Our luggage trolley's platform is too narrow for wide cases, so a wing on each side turns over outward. Design the left one, named for the side it lies on when folded; 100,000 a year.

It hinges between two cross members 203 mm apart between axes: a 9 mm tube at the rear and a 10 mm tube at the front, both with 1 mm walls, holed on their facing sides to suit. The near side tube, 10 mm thick, is 29 mm out from the hinge at mid-length; the far one is 148 mm the other way. As the hinge line slants and the front corners are rounded, the near tube is only 27 mm out at 16 mm from either cross member's axis. All these axes lie in one plane.

Open, the wing must reach at least 130 mm out, lying over the near tube. Folded, it must bear on top of the far tube, so that a case can stand on it. The opposite wing, 4 mm wire, is folded first: its arms rise from 5 mm below the plane near its own hinge to 7 mm above it on this side. Yours must cross over them.

Half a 30 kg case may press on it over a side tube; beyond that it only steadies the case. It gets wet.

Folded or open, the wing should pass its load straight to a side tube. A single bow of 4 mm wire does this and stays thin in the bundle. It is S355, cold-drawn, shaped on a CNC wire bender and chromium plated.

The bow reaches 147 mm from the hinge, so when folded its apex lies about 1 mm from the far tube's crown and is not wedged inward. The bow has a 220 mm radius.

From the hinge each arm rises 7.4 mm within 27.5 mm, to pass over the near tube when open. It then dips to 1.5 mm at 45 mm out. Turned over, that dip becomes a rise, which carries the arm over the opposite wing.

The ends run along the hinge line, 2.5 mm past the rear tube's axis and 3 mm past the front one's. Their rims stop about 0.4 mm short of the far walls, which are round. Squeezing the arms together lets them spring into their holes, so no fastener is needed.

The part in CadQuery (millimetres):

```python
"""Left deck wire, drawn open: x runs out from the hinge line, -y is up, and z runs forward along the hinge from the rear tube's axis.
The rear tube is called the cross tube here, the front one the nose."""

from math import cos, radians, sin, tan
import cadquery as cq

WIRE_D = 4  # deck wires
WIRE_R = 6
PLATFORM_L = 250
CROSS_TUBE_Z = 47
WING_HINGE_X = (62, 57)  # holes in the cross tube and in the nose
WING_HINGE = cq.Vector(WING_HINGE_X[1] - WING_HINGE_X[0], 0, PLATFORM_L - CROSS_TUBE_Z)
WING_ENDS = (2.5, 3)  # how far the ends reach past the axes of these tubes
WING_HEEL_Z, WING_NOSE_Z = (14, 26), (188, 185)  # each arm at the hinge and at the bow
WING_REACH, WING_FLARE, WING_BOW_R = 147, 17, 220  # folded, the bow's apex lies on the crown of the platform's side
WING_STEP = (27.5, 7.4)  # out and up: the arms rise to lie level on the platform's sides
WING_DIP = (45, 1.5)  # where the left wing, folded, climbs over the right one


def rounded_path(points, radii):
    """A wire through the points, each inner corner rounded with its own radius."""
    points = [cq.Vector(*p) for p in points]
    edges = []
    start = points[0]
    for before, corner, after, r in zip(points, points[1:], points[2:], radii):
        u, v = (before - corner).normalized(), (after - corner).normalized()
        half = u.getAngle(v) / 2
        setback = r / tan(half)
        arc_start, arc_end = corner + u * setback, corner + v * setback
        arc_mid = corner + (u + v).normalized() * (r / sin(half) - r)
        edges.append(cq.Edge.makeLine(start, arc_start))
        edges.append(cq.Edge.makeThreePointArc(arc_start, arc_mid, arc_end))
        start = arc_end
    edges.append(cq.Edge.makeLine(start, points[-1]))
    return cq.Wire.assembleEdges(edges)


def wing_path(side, steps, inset=0):
    """From the end in the cross tube out along one arm, round the bow and back to the end in the nose; steps are the arms' kinks."""
    flare = radians(WING_FLARE)
    heel, nose = [z + inset for z in WING_HEEL_Z], [z - inset for z in WING_NOSE_Z]
    apex_x = WING_REACH + WING_BOW_R * (1 / cos(flare) - 1)
    bow_x = apex_x - (nose[1] - heel[1]) / 2 * tan(flare)
    level = WING_STEP[1]
    heel_arm, nose_arm = ([(x, up, near + (far - near) * x / bow_x) for x, up in ((0, 0), *steps, (bow_x, level))] for near, far in (heel, nose))
    corners = [(0, 0, -WING_ENDS[0]), *heel_arm, (apex_x, level, (heel[1] + nose[1]) / 2), *nose_arm[::-1], (0, 0, WING_HINGE.Length + WING_ENDS[1])]
    radii = [WIRE_R] * len(heel_arm)
    return rounded_path([(side * x, -up, z) for x, up, z in corners], [*radii, WING_BOW_R, *radii])


def left_deck_wire_path():
    """Folded, its bow lies on the left; it opens to the right, and first."""
    return wing_path(1, [WING_STEP, WING_DIP])


path = left_deck_wire_path()

result = cq.Workplane("XY", origin=(0, 0, -WING_ENDS[0])).circle(WIRE_D / 2).sweep(path)
```
